This housing turns on a welding robot's base and carries the shoulder. Datum: the vertical swing axis, at the housing's underside.

The shoulder axis runs level and crosswise, 150 mm ahead and 146 up; its joint face is 101 mm toward the arm's side. The swing's joint face is the underside. Each takes a reducer: 133 flange seated 26 inside, 113 pilot, sixteen M5 on 123. The motors mount opposite, 60 inside those faces: swing 80 pilot, four M6 on 100; shoulder 95 pilot, four M8 on 115.

A 16 mm stop pin projects from the underside, 102 ahead, and is struck 11 mm below it: with 5.4 kN at the drive's peak, and with 8 kN at full speed, where the base's stop finger bends. Two arm buffers sit 93 mm toward the arm's side, 122 from the shoulder axis, 20 and 75.5 degrees below level toward the swing axis. Each takes 6.1 kN. Shoulder peak torque is 612 Nm. Keep grease in and mass low. 200 yearly.

Smaller neighbours: a conduit bracket on two M6, 76 behind the swing axis, 38 up, 56 and 84 toward the arm's side; an M8 eye bolt, 179 ahead, 52 toward the arm's side, 218 up; a reference plate on two M6, 70 apart over the shoulder axis, 83 toward the arm's side, 235 up; an M4 cable clip, 69 toward the other side, 56 up. At zero, a 4 × 6 setting key lies half in a slot in each joint face: the swing's points away from the arm's side, the shoulder's 45 degrees above level toward the swing axis.

Two bores at right angles have to stay true to each other under 612 Nm, in a light part. At 200 a year, a sand casting in A356 gives the hollow shape, and milling makes the seats. As drawn, the deck, cheek and saddle have no draft and meet in sharp inner corners. Before the pattern is made, the cast walls along its draw need 1.2 degrees, and those corners 3 mm radii.

A deck 56 mm high holds the swing reducer. A 12 mm cheek rises from it to a 160 mm barrel round the shoulder reducer, and a saddle ties barrel to deck. The wells are 135 mm across, so the barrel keeps a 12.5 mm wall. Raised bosses bring both motor faces to their 60 mm depth.

The stop pin is pressed 42 mm deep. Its highest pressure, at 8 kN, is 8,000 / (16 × 42) × (4 + 6 × 11 / 42) = 66 MPa, which the casting bears.

Each buffer gets a cast key, 30 × 24 mm and 12 high, so the blow goes into the housing and the M8 thread only holds the buffer on. Fill ports lead grease in behind the reducers, and a drain opens the swing's well.

CAD program (build123d, mm):

```python
"""Turntable."""

import functools
from math import cos, radians, sin, tan
from typing import NamedTuple
from build123d import *

WAYS = {"+X": (1, 0, 0), "-X": (-1, 0, 0), "+Y": (0, 1, 0), "-Y": (0, -1, 0), "+Z": (0, 0, 1), "-Z": (0, 0, -1)}
PLAN, SIDE, END = Plane.XY, Plane.XZ, Plane.YZ  # sketches in (x, y) along z, in (x, z) along -y, in (y, z) along x
CUT = Mode.SUBTRACT


class Holes(NamedTuple):
    """Holes of one size. Each seat lies on the face, with its z pointing out of the metal."""
    seats: list
    d: float
    depth: float
    kind: str = "drill"  # drill, tap or ream
    blind: bool = False
    sink: float = 0  # countersink diameter
    fine: float = 0  # pitch of a fine thread

    @property
    def pitch(self):
        return self.fine or PITCH.get(self.d)


def on(way, level, points=((0, 0),)):
    """Seats on the face that looks along way; the points give the two other coordinates."""
    k = "XYZ".index(way[1])
    return [Plane((*p[:k], level, *p[k:]), x_dir=(0, 1, 0) if k == 0 else (1, 0, 0), z_dir=WAYS[way]) for p in points]


def at(plane, points, z=0, flip=False):
    """Seats at points of a plane, z above it."""
    return [Plane(plane.from_local_coords((*p, z)), x_dir=plane.x_dir, z_dir=plane.z_dir * (-1 if flip else 1)) for p in points]


def polar(r, angle, centre=(0, 0)):
    return (centre[0] + r * cos(radians(angle)), centre[1] + r * sin(radians(angle)))


def spoke(plane, r, angle, z=0):
    """A seat over the plane, r from its z axis, whose x points outward."""
    return Plane(plane.location * Rot(0, 0, angle) * Pos(r, 0, z))


def radial(plane, r, angle, z=0):
    """A seat on a cylinder round the plane's z, which looks outward."""
    seat = spoke(plane, r, angle, z)
    return Plane(seat.origin, x_dir=seat.z_dir, z_dir=seat.x_dir)


def circle_of(count, pcd, start=0, centre=(0, 0)):
    return [polar(pcd / 2, start + 360 * k / count, centre) for k in range(count)]


def grid(us, vs):
    return [(u, v) for u in us for v in vs]


def box(u0, u1, v0, v1, r=0):
    return [(u0, v0, r), (u1, v0, r), (u1, v1, r), (u0, v1, r)]


def moved(corners, du, dv):
    return [(c[0] + du, c[1] + dv, *c[2:]) for c in corners]


A1_OFFSET = 150  # axis 1 to axis 2
SHOULDER_Z = 480
DRAFT = 1.2
LEAD_IN = 0.5
DOWEL_GRIP = 0.02
ZERO_WIDTH, ZERO_DEPTH, ZERO_RUN = 4, 3, (-3, 14)
PITCH = {3: 0.5, 4: 0.7, 5: 0.8, 6: 1, 8: 1.25, 10: 1.5, 16: 2}
TAP_DRILL = {3: 2.5, 4: 3.3, 5: 4.2, 6: 5, 8: 6.8, 10: 8.5, 16: 14}
RUN_OUT = 2  # pitches of drilled hole under a blind thread
POINT = 0.182  # length of a 140 degree drill point, in diameters


class Frame(NamedTuple):
    square: float
    length: float
    flange: float
    pilot: float
    pcd: float
    screw: int
    shaft: float
    shaft_length: float
    outside: bool = True  # it has angled connectors, and an oil seal in its nose
    gearbox: float = 0  # length of a planetary stage behind its flange


LARGE = Frame(108, 172, 10, 95, 115, 8, 19, 40)
MEDIUM = Frame(84, 150, 8, 80, 100, 6, 19, 40)
RV_BODY_D = 113
RV_BACK = -38
RV_SEAT = -26
RV_MOTOR = -60
RV_SCREWS = circle_of(16, 123, 11.25)
RV_WELL_D = 135
RV_PORT = -35


def case_holes(joint):
    return Holes(at(joint, RV_SCREWS, RV_SEAT), 5, 11.5, "tap", True)


def motor_holes(joint, frame):
    return Holes(at(joint, circle_of(4, frame.pcd, 45), RV_MOTOR, flip=True), frame.screw, 14, "tap", True)


def port_holes(seats, reach, passage=4):
    """A grease port: a thread for the plug and a passage behind it."""
    return [Holes(seats, 8, 10.5, "tap", True, fine=1), Holes(seats, passage, reach)]


def barrel_fill(joint, barrel_d, angle):
    """A fill port on a boss of a barrel, between the case's screws."""
    r = barrel_d / 2 + 2
    return port_holes([radial(joint, r, angle, RV_PORT)], r - RV_BODY_D / 2 + 2)


TURNTABLE_Z = 334
STOP_R = 102
STOP_PIN_D = 16
STOP_SOCKET = 42
SHOULDER = (-A1_OFFSET, SHOULDER_Z - TURNTABLE_Z)
SHOULDER_FACE = 101
SWING_JOINT = Plane((0, 0, 0), x_dir=(-1, 0, 0), z_dir=(0, 0, -1))
SHOULDER_JOINT = at(SIDE, [SHOULDER], SHOULDER_FACE)[0]
BARREL_D, CHEEK_FACE, CHEEK_BACK, TURNTABLE_REAR = 160, 93, 81, 76
BARREL_TAPER, BAND, BAND_FACE = 68, box(-72, TURNTABLE_REAR - 1, 0, 25), 95
DECK_Z, DECK_FAR = -RV_MOTOR - 4, 77
DECK_CLIP = (0, 69)
SLOPE_TOP, SLOPE_FOOT = polar(BARREL_D / 2 - 1, 225, SHOULDER), (-116, 0)
CHEEK = [SLOPE_FOOT, (TURNTABLE_REAR - 1, 0), (TURNTABLE_REAR - 1, 71, 12), (-130, 198), SHOULDER, SLOPE_TOP]
SADDLE = [SLOPE_FOOT, (-62, 0), (-62, DECK_Z), (-96, SHOULDER[1]), SHOULDER, (-170, 100), (-170, 54)]
DECK_SIDE = [SLOPE_FOOT, (90, 0), (90, DECK_Z), (-104, DECK_Z, 10), (-139, 23, 4)]
DECK_PLAN = [(-150, -CHEEK_BACK), (TURNTABLE_REAR - 1, -CHEEK_BACK), (TURNTABLE_REAR - 1, DECK_FAR, 74), (-56, DECK_FAR, 55), (-92, 20, 20), (-150, 20)]
SADDLE_POCKET, SADDLE_POCKET_Z = box(-106, -76, -80, -22, 8), 42
MOTOR_BOSS_RIM, BRACKET_PAD = 2, box(-90, -40, 26, 54, 4)
GAUGE_HALF = 45
GAUGE_WIDTH = 24
GAUGE_PITCH = 70
TURNTABLE_PAD_Y, TURNTABLE_PAD_Z = -83, 235
TURNTABLE_EYE, EYE_BOSS_D = (-179, -52, 218), 21  # the ring turns clear of the reference pad
BUFFER_R, BUFFER_ANGLES, BUFFER_T, BUFFER_KEY = 122, (284.5, 340), 13, box(-44, -14, -12, 12, 3.5)  # outlines about the screw, with u outward
BUFFER_SEATS = [spoke(SHOULDER_JOINT, BUFFER_R, angle, CHEEK_FACE - SHOULDER_FACE) for angle in BUFFER_ANGLES]
TURNTABLE_HOLES = {
    "swing case": case_holes(SWING_JOINT),
    "swing motor": motor_holes(SWING_JOINT, MEDIUM),
    "shoulder case": case_holes(SHOULDER_JOINT),
    "shoulder motor": motor_holes(SHOULDER_JOINT, LARGE),
    "gauge": Holes(on("+Z", TURNTABLE_PAD_Z, grid((SHOULDER[0] - GAUGE_PITCH / 2, SHOULDER[0] + GAUGE_PITCH / 2), (TURNTABLE_PAD_Y,))), 6, 10, "tap", True),
    "eye": Holes(on("+Z", TURNTABLE_EYE[2], [TURNTABLE_EYE[:2]]), 8, 15, "tap", True),
    "stop": Holes(on("-Z", 0, [(-STOP_R, 0)]), STOP_PIN_D - DOWEL_GRIP, STOP_SOCKET, "ream", True),
    "buffer": Holes(BUFFER_SEATS, 8, 17, "tap", True),
    "clip": Holes(on("+Z", DECK_Z, [DECK_CLIP]), 4, 9, "tap", True),
    "spare": Holes(on("-Y", -BAND_FACE, [(50, 8), (63, 8)]), 4, 8, "tap", True),
    "bracket": Holes(on("+X", TURNTABLE_REAR, [(-84, 38), (-56, 38)]), 6, 12, "tap", True)}
PLUG_X = 5
SWING_FILL = port_holes(on("-Y", -CHEEK_FACE, [(PLUG_X, -RV_PORT)]), CHEEK_FACE - RV_BODY_D / 2 + 2)
SHOULDER_FILL = barrel_fill(SHOULDER_JOINT, BARREL_D, 0)
DRAIN = Holes(on("-Y", -BAND_FACE, [(PLUG_X, 14)]), 12, 14.5, "tap", True, fine=1.5)
TURNTABLE_PORTS = [*SWING_FILL, *SHOULDER_FILL, DRAIN, Holes(DRAIN.seats, 6, 30)]  # the drain opens the well, where a leak of the case's ring would gather
SHOULDER_ZERO_ANGLE = 45
SWING_ZERO, SHOULDER_ZERO = spoke(SWING_JOINT, RV_WELL_D / 2, 90), spoke(SHOULDER_JOINT, RV_WELL_D / 2, SHOULDER_ZERO_ANGLE)


def outline(corners):
    """A face through corners (u, v) or (u, v, radius). It runs to the left, whichever way they are listed."""
    if sum(a[0] * b[1] - a[1] * b[0] for a, b in zip(corners, [*corners[1:], corners[0]])) < 0:
        corners = corners[::-1]
    points, runs = [Vector(c[0], c[1]) for c in corners], []
    for k, (p, corner) in enumerate(zip(points, corners)):
        r = corner[2] if len(corner) > 2 else 0
        back, ahead = (points[k - 1] - p).normalized(), (points[(k + 1) % len(points)] - p).normalized()
        half = radians(back.get_angle(ahead)) / 2
        runs.append((p + back * r / tan(half), p + (back + ahead).normalized() * r * (1 / sin(half) - 1), p + ahead * r / tan(half)) if r else (p,))
    edges = []
    for run, following in zip(runs, runs[1:] + runs[:1]):
        edges += [Edge.make_three_point_arc(*run)] if len(run) == 3 else []
        edges += [Edge.make_line(run[-1], following[0])] if (run[-1] - following[0]).length > 1e-6 else []
    return Face(Wire(edges))


def prism(plane, shape, start, end, taper=0, mode=Mode.ADD):
    """Extrudes an outline from start to end along the plane's z; with taper it narrows toward end."""
    face = outline(shape) if isinstance(shape, list) else shape.face()
    if not taper:
        return extrude(plane.offset(start) * face, amount=end - start, dir=plane.z_dir, mode=mode)
    solid = Solid.extrude_taper(face if face.normal_at().Z > 0 else -face, (0, 0, abs(end - start)), taper)
    return add(plane.offset(start) * (solid if end > start else solid.mirror(PLAN)), mode=mode)


def turned(plane, profile, mode=Mode.ADD):
    """Revolves an outline in (radius, z) about the plane's z."""
    section = Plane(plane.origin, x_dir=plane.x_dir, z_dir=-plane.y_dir) * outline(profile)
    return revolve(section, Axis(plane.origin, plane.z_dir), mode=mode)


def rod(plane, d, start, end, bore=0, taper=0, mode=Mode.ADD):
    return turned(plane, [(bore / 2, start), (d / 2, start), (d / 2 - abs(end - start) * tan(radians(taper)), end), (bore / 2, end)], mode)


def bore(plane, d, mouth, floor, lead=LEAD_IN, corner=0):
    """A seat with a lead-in at its mouth."""
    way = 1 if floor > mouth else -1
    turned(plane, [(0, mouth), (d / 2 + lead, mouth), (d / 2, mouth + way * lead), (d / 2, floor, corner), (0, floor)], CUT)


def pilot_drill(row):
    """Diameter and full-diameter depth of the drill that goes first."""
    if row.kind == "tap":
        return row.d - row.fine if row.fine else TAP_DRILL[row.d], row.depth + row.blind * RUN_OUT * row.pitch
    return (round(row.d - (0.2 if row.d < 13 else 0.5), 1), row.depth + row.blind) if row.kind == "ream" else (row.d, row.depth)


def drill(*rows):
    for row in rows:
        d, depth = pilot_drill(row)
        r, sink = row.d / 2, row.sink / 2
        mouth = [(0, 0), (sink, 0), (r, r - sink)] if sink else [(0, 0), (r, 0)]
        foot = [(d / 2, -row.depth), (d / 2, -depth), (0, -depth - POINT * d)] if row.blind else [(0, -row.depth)]
        tool = Solid.revolve(SIDE * outline(list(dict.fromkeys([*mouth, (r, -row.depth), *foot]))), 360, Axis.Z)
        add([tool.moved(seat.location) for seat in row.seats], mode=CUT)


def zero_slots(*seats):
    for seat in seats:
        prism(seat, slot(ZERO_RUN[1] - ZERO_RUN[0], ZERO_WIDTH, (sum(ZERO_RUN) / 2, 0)), -ZERO_DEPTH, 0, mode=CUT)


def reducer_seat(joint, frame):
    """The well, pilot bore and motor bore of a cycloidal joint."""
    bore(joint, RV_WELL_D, 0, RV_SEAT)
    bore(joint, RV_BODY_D, RV_SEAT, RV_BACK - 1)
    bore(joint, frame.pilot, RV_MOTOR, RV_BACK - 1)


def motor_boss(frame):
    half = frame.square / 2 + MOTOR_BOSS_RIM
    return box(-half, half, -half, half, frame.square / 6)


@functools.cache
def turntable_outside():
    barrel, motor_side = at(SIDE, [SHOULDER])[0], SHOULDER_FACE + RV_MOTOR
    with BuildPart() as deck:
        prism(PLAN, DECK_PLAN, 0, DECK_Z)
        prism(SIDE, DECK_SIDE, 100, -100, mode=Mode.INTERSECT)
        prism(PLAN, motor_boss(MEDIUM), DECK_Z - 1, -RV_MOTOR, DRAFT)
    with BuildPart() as cheek:
        prism(SIDE, CHEEK, CHEEK_BACK, CHEEK_FACE)
        chamfer(cheek.edges().group_by(Axis.Y)[0].filter_by(lambda e: e.center().X > -100 and e.center().Z > 5), 4)
    with BuildPart() as p:
        add(deck.part)
        add(cheek.part)
        prism(SIDE, BAND, CHEEK_BACK, BAND_FACE)
        prism(SIDE, SADDLE, CHEEK_BACK, motor_side + 3)
        turned(barrel, [(0, motor_side + 4), (BARREL_D / 2 - 19, motor_side + 4), (BARREL_D / 2 - 0.3, BARREL_TAPER, 8), (BARREL_D / 2, CHEEK_BACK), (BARREL_D / 2 - 0.3, SHOULDER_FACE - 3), (BARREL_D / 2 - 3, SHOULDER_FACE), (0, SHOULDER_FACE)])
        prism(barrel, motor_boss(LARGE), BARREL_TAPER, motor_side, DRAFT)
        prism(PLAN, moved(box(-GAUGE_HALF, GAUGE_HALF, -GAUGE_WIDTH / 2, GAUGE_WIDTH / 2), SHOULDER[0], TURNTABLE_PAD_Y), SHOULDER[1] + 40, TURNTABLE_PAD_Z)
        rod(at(PLAN, [TURNTABLE_EYE[:2]])[0], EYE_BOSS_D, SHOULDER[1] + 50, TURNTABLE_EYE[2], taper=DRAFT)
        prism(END, BRACKET_PAD, TURNTABLE_REAR - 2, TURNTABLE_REAR)
        rod(SHOULDER_FILL[0].seats[0], 18, -14, 0)
        for seat in BUFFER_SEATS:
            prism(seat, BUFFER_KEY, 0, BUFFER_T - 1, DRAFT)
            rod(seat, 24, CHEEK_BACK - CHEEK_FACE - 14, -1, taper=-DRAFT)
        rod(SHOULDER_JOINT, BARREL_D + 3, 0, BUFFER_T, taper=-3, mode=CUT)
    return p.part


def slot(length, d, centre=(0, 0)):
    return moved(box(-(length + d) / 2, (length + d) / 2, -d / 2, d / 2, d / 2), *centre)


with BuildPart() as p:
    add(turntable_outside())
    prism(PLAN, SADDLE_POCKET, 0, SADDLE_POCKET_Z, mode=CUT)
    reducer_seat(SWING_JOINT, MEDIUM)
    reducer_seat(SHOULDER_JOINT, LARGE)
    zero_slots(SWING_ZERO, SHOULDER_ZERO)
    drill(*TURNTABLE_HOLES.values(), *TURNTABLE_PORTS)

result = p.part
```
